If a router's program drives the head too low, its nut must land on something solid before the cutter reaches the bed. This part is that stop. It stands out from the head's carriage plate, under the free end of the drive screw.

Datum: the point on the plate's front face behind the screw axis, at the height where the stop's rubber washer rests.
- The screw axis is 29 mm in front of the plate.
- The washer is 30 mm across and must be backed all over.
- The nut presses down with up to 900 N at a stall.
- Only 1 mm is then left between cutter and bed, so the stop may hardly give.
- The plate is 12 mm thick aluminium and can be tapped. It ends 21 to the left of the axis and 18 below the datum.
- A bearing block begins 18 above the datum.

One per machine, 200 machines a year.

A short, stiff bracket is wanted, and a plain block does it without milling. It is sawn from 6061 flat bar, 35 wide, 45 long and 15 high, then drilled, tumbled and anodised.

The washer reaches 44 from the plate, so 45 backs it fully, with 2.5 to spare on each side. The height of 15 keeps the block within the plate's lower edge.

At the plate, 900 × 29 ≈ 26 N m gives about 20 MPa. The block bends only 900 × 29³ / (3 × 69,000 × 9,660) ≈ 0.01 mm, so nearly all the give is in the rubber.

Two M6 screws run through the whole length into the plate, 20 apart and at mid-height. There the holes take almost nothing from the bending section. With about 9 kN of preload each, the joint opens only at 18,000 × 15 / 6 = 45 N m, so it stays shut at a stall.

The model, in CadQuery:

```python
"""Z stop block. Stands out from the carriage plate under the end of the Z screw, and backs the lower buffer."""

import cadquery as cq

Z_STOP_WIDTH, Z_STOP_REACH, Z_STOP_T, Z_STOP_BOLT = 35, 45, 15, 10
CLEAR = {3: 3.4, 4: 4.5, 5: 5.5, 6: 6.6, 8: 9}

block = (
    cq.Workplane("XY", origin=(0, 0, -Z_STOP_T))
    .box(Z_STOP_WIDTH, Z_STOP_REACH, Z_STOP_T, centered=(True, False, False))
    .faces(">Y")
    .workplane(centerOption="CenterOfBoundBox")
    .rarray(2 * Z_STOP_BOLT, 1, 2, 1)
    .hole(CLEAR[6])
)

result = block
```
